Below the light strip of a rink robot's nose, the painted body curves back under itself, and this part forms that lower front, flush with a 4 mm thick shell. Measured from the front axle line and the ice, the outer face stands 341 mm ahead at 269 mm height and 298 mm ahead at 186 mm; it meets the strip's lower edge at 269 mm, and round wheel covers, 228 mm across, centred 175 mm up on the axle line. Its lower edge, at 145 mm, stays 1 mm clear of the bumper's top, which moves 5 mm back when pushed. Beside each cover the joint to the shell runs from the cover's rim forward and down at 42°, and above the cover 8 mm straight up to the strip, 75 mm ahead of the axle line; joining pieces lap the 42° joint from behind, it sees light knocks at -10 °C, and 20 a year are needed.

The face draws back by more than 50 mm between strip and bumper. A skin pulled off its plug upward would lock there, so this piece is formed with the nose pointing up. From there the flanks only widen toward the open side, and it comes off freely.

I use ABS, 4 mm thick like the shell, so that the outer faces meet flush when both are glued to the same backing. It takes paint and light knocks, and vacuum forming needs only a plug, which suits 20 a year. The sheet thins as it stretches over the plug, so it must start thicker than 4 mm, chosen so that 4 mm is left at the joints to the shell.

One router trim gives the whole outline. The upper edge lies 0.1 mm under the strip. The lower edge follows the bumper's top and then falls beside it to the 42° joint. The cut round each wheel cover has a radius of 114.1 mm, 0.1 mm more than the cover. There are no holes or flanges, because glue holds it along the strip, at the 42° joints and round the covers; the lower edge is free.

The part in CadQuery (millimetres):

```python
"""Chin, as it sits on the robot: x runs to the robot's left, y to its tail, z up from the ice; the front axle line lies at y = -585."""

import math
import cadquery as cq

FRONT_Y = -585
SKIN = [
    [(0, -859, 0), (60, -859, 0), (141, -854, 0), (221, -839, 0), (259, -821, 0), (277, -814, 0), (315, -786, 0), (335, -760, 0), (347, -742, 0), (352, -731, 0), (356, -723, 0)],
    [(0, -857, 125), (60, -858, 124), (141, -855, 124), (221, -843, 125), (262, -823, 124), (282, -817, 123), (319, -788, 115), (339, -756, 97), (350, -731, 69), (354, -719, 35), (358, -713, 0)],
    [(0, -878, 184), (60, -878, 184), (141, -875, 184), (226, -864, 184), (271, -843, 182), (292, -837, 181), (323, -791, 176), (340, -747, 159), (351, -717, 114), (357, -702, 60), (361, -697, 0)],
    [(0, -930, 254), (60, -929, 254), (140, -925, 254), (235, -914, 253), (279, -885, 253), (295, -876, 254), (316, -801, 250), (334, -731, 225), (349, -692, 166), (358, -677, 85), (363, -672, 0)],
    [(0, -928, 288), (60, -927, 288), (140, -923, 289), (232, -912, 290), (275, -883, 294), (291, -875, 297), (312, -797, 299), (329, -717, 278), (346, -667, 212), (357, -647, 106), (364, -642, 0)],
    [(0, -849, 344), (60, -849, 345), (141, -846, 345), (224, -839, 346), (269, -823, 365), (288, -819, 376), (316, -766, 367), (332, -690, 326), (347, -633, 244), (355, -613, 122), (363, -607, 0)],
    [(0, -729, 392), (61, -730, 393), (141, -728, 392), (224, -722, 395), (267, -709, 429), (285, -705, 444), (318, -676, 421), (335, -625, 351), (348, -584, 259), (354, -568, 127), (361, -562, 0)],
    [(0, -590, 417), (61, -590, 418), (141, -586, 415), (223, -582, 415), (267, -573, 444), (284, -570, 457), (317, -555, 432), (335, -524, 355), (346, -503, 259), (353, -493, 127), (359, -487, 0)],
    [(0, -485, 424), (61, -484, 424), (141, -471, 421), (222, -452, 417), (266, -433, 432), (284, -425, 439), (316, -414, 422), (328, -403, 351), (335, -393, 254), (340, -387, 127), (345, -387, 0)],
    [(0, -425, 437), (61, -420, 435), (127, -378, 417), (218, -332, 414), (263, -307, 418), (283, -300, 422), (313, -295, 413), (322, -297, 346), (326, -292, 254), (331, -292, 127), (336, -291, 0)],
    [(0, -314, 510), (61, -311, 505), (117, -300, 476), (213, -270, 471), (261, -251, 470), (282, -243, 471), (307, -227, 447), (318, -202, 365), (324, -191, 253), (329, -191, 127), (333, -191, 0)],
    [(0, -168, 560), (61, -166, 558), (132, -159, 555), (208, -139, 553), (251, -119, 549), (271, -110, 548), (295, -95, 514), (316, -70, 389), (323, -60, 253), (328, -60, 126), (332, -60, 0)],
    [(0, 23, 602), (60, 23, 601), (131, 28, 599), (202, 37, 597), (242, 47, 594), (260, 51, 593), (287, 56, 554), (313, 71, 403), (322, 81, 252), (327, 81, 126), (332, 81, 0)],
    [(0, 234, 609), (60, 234, 608), (130, 234, 605), (200, 234, 604), (238, 234, 599), (254, 233, 597), (283, 233, 555), (310, 243, 414), (321, 253, 258), (327, 252, 126), (332, 252, 0)],
    [(0, 405, 601), (60, 405, 602), (131, 406, 599), (201, 407, 595), (235, 403, 587), (249, 401, 582), (276, 391, 537), (304, 375, 426), (320, 375, 264), (330, 376, 127), (335, 378, 0)],
    [(0, 525, 567), (61, 526, 568), (132, 527, 567), (203, 524, 563), (236, 517, 555), (250, 515, 549), (294, 485, 509), (340, 449, 455), (352, 439, 276), (358, 436, 128), (363, 433, 0)],
    [(0, 654, 509), (61, 655, 511), (133, 655, 511), (205, 651, 507), (243, 645, 503), (260, 644, 502), (312, 625, 482), (349, 603, 433), (359, 595, 277), (364, 588, 128), (370, 586, 0)],
    [(0, 784, 427), (62, 785, 429), (134, 782, 429), (206, 774, 426), (246, 765, 423), (265, 763, 423), (315, 741, 407), (352, 715, 362), (362, 702, 247), (367, 695, 123), (371, 693, 0)],
    [(0, 853, 335), (62, 854, 336), (134, 852, 336), (206, 845, 334), (248, 834, 331), (268, 830, 330), (315, 804, 310), (350, 778, 268), (362, 767, 196), (367, 760, 98), (370, 756, 0)],
    [(0, 868, 182), (62, 869, 183), (133, 867, 183), (205, 861, 182), (250, 851, 180), (271, 847, 179), (317, 823, 164), (346, 799, 139), (356, 789, 103), (362, 783, 51), (366, 779, 0)],
    [(0, 875, 0), (61, 875, 0), (133, 874, 0), (204, 868, 0), (251, 857, 0), (272, 853, 0), (317, 830, 0), (343, 809, 0), (353, 798, 0), (358, 792, 0), (361, 788, 0)],
]
WALL = 4  # the shell is formed from ABS sheet, with 2 degrees of draft in the flanks
SEAM_Y, SEAM_FALL = -660, 42  # the undercut chin is formed apart; its seam runs behind the front covers, and from them up to the strip and down to the edge
STRIP_Z = 276
STRIP_H = 14
STRIP_PLAY = 0.1
HEM = [(-950, 145, 0), (-808, 145, 60), (-745, 80, 150), (-696, 22, 25), (-545, 22, 200), (-440, 52, 200), (-345, 66, 70), (-178, 240, 70), (335, 228, 60), (380, 90, 15), (560, 90, 0), (660, 175, 0), (900, 175, 0)]
COVER_D = 228
BLANK_Z = 175
BLANK_PLAY = 0.1


def rounded_outline(corners):
    """A sketch through (u, v, radius) corners."""
    points = [c[:2] for c in corners]
    sketch = cq.Sketch().polygon([*points, points[0]])
    for u, v, radius in corners:
        if radius:
            sketch = sketch.reset().vertices(cq.selectors.NearestToPointSelector((u, v, 0))).fillet(radius)
    return sketch.reset()


def faired(points, steps=3):
    """Points along the smooth curve (a cubic B-spline) that the given ones steer; it starts and ends on them."""
    p = [points[0] * 2 - points[1], *points, points[-1] * 2 - points[-2]]
    shares = [((1 - t) ** 3, 3 * t ** 3 - 6 * t * t + 4, 1 + 3 * t * (1 + t - t * t), t ** 3) for t in (k / steps for k in range(steps))]
    return [sum((q * (w / 6) for q, w in zip(p[i:i + 4], share)), cq.Vector()) for i in range(len(points) - 1) for share in shares] + [points[-1]]


def hoops_of(rows, depth, steps=3):
    """Closely spaced hoops through a dome that stands on z = 0, sunk into it by depth."""
    coarse = [faired([cq.Vector(-x, y, z) for x, y, z in row[:0:-1]] + [cq.Vector(*p) for p in row], steps) for row in rows]
    grid = list(zip(*(faired(line, steps) for line in zip(*coarse))))

    def outward(i, j):
        a, b = min(max(i, 1), len(grid) - 2), min(max(j, 1), len(grid[0]) - 2)
        n = (grid[a][b + 1] - grid[a][b - 1]).cross(grid[a + 1][b] - grid[a - 1][b])
        return (n if (a, b) == (i, j) else cq.Vector(n.x, n.y, 0)).normalized()

    return [[p - outward(i, j) * depth for j, p in enumerate(row)] for i, row in enumerate(grid)]


def closed(hoop):
    """The hoop with a straight foot along z = 0."""
    middle = (hoop[0] + hoop[-1]) * 0.5
    return cq.Wire.assembleEdges([
        cq.Edge.makeSpline(hoop, parameters=list(range(len(hoop)))),
        cq.Edge.makeLine(hoop[-1], middle),
        cq.Edge.makeLine(middle, hoop[0]),
    ])


def skin(depth=0):
    """The solid under the dome."""
    return cq.Solid.makeLoft([closed(hoop) for hoop in hoops_of(SKIN, depth)])


def under_hem():
    return rounded_outline([(HEM[0][0], -40, 0), (HEM[-1][0], -40, 0), *HEM[::-1]])


def nose_opening(top):
    fall = math.tan(math.radians(SEAM_FALL))
    return [(HEM[0][0], 0), (FRONT_Y - BLANK_Z / fall, 0), (SEAM_Y, BLANK_Z - (FRONT_Y - SEAM_Y) * fall), (SEAM_Y, top), (HEM[0][0], top)]


side = cq.Workplane("YZ", origin=(-400, 0, 0))
hem = side.placeSketch(under_hem()).extrude(800)
blank_seat = (
    cq.Workplane("YZ", origin=(-400, FRONT_Y, BLANK_Z))
    .circle(COVER_D / 2 + BLANK_PLAY)
    .extrude(800)
)
outline = (
    cq.Workplane("YZ", origin=(-400, 0, 0))
    .polyline(nose_opening(STRIP_Z - STRIP_H / 2 - STRIP_PLAY))
    .close()
    .extrude(800)
    .cut(hem)
    .cut(blank_seat)
)

result = outline.intersect(cq.Workplane(obj=skin())).cut(cq.Workplane(obj=skin(WALL)))
```
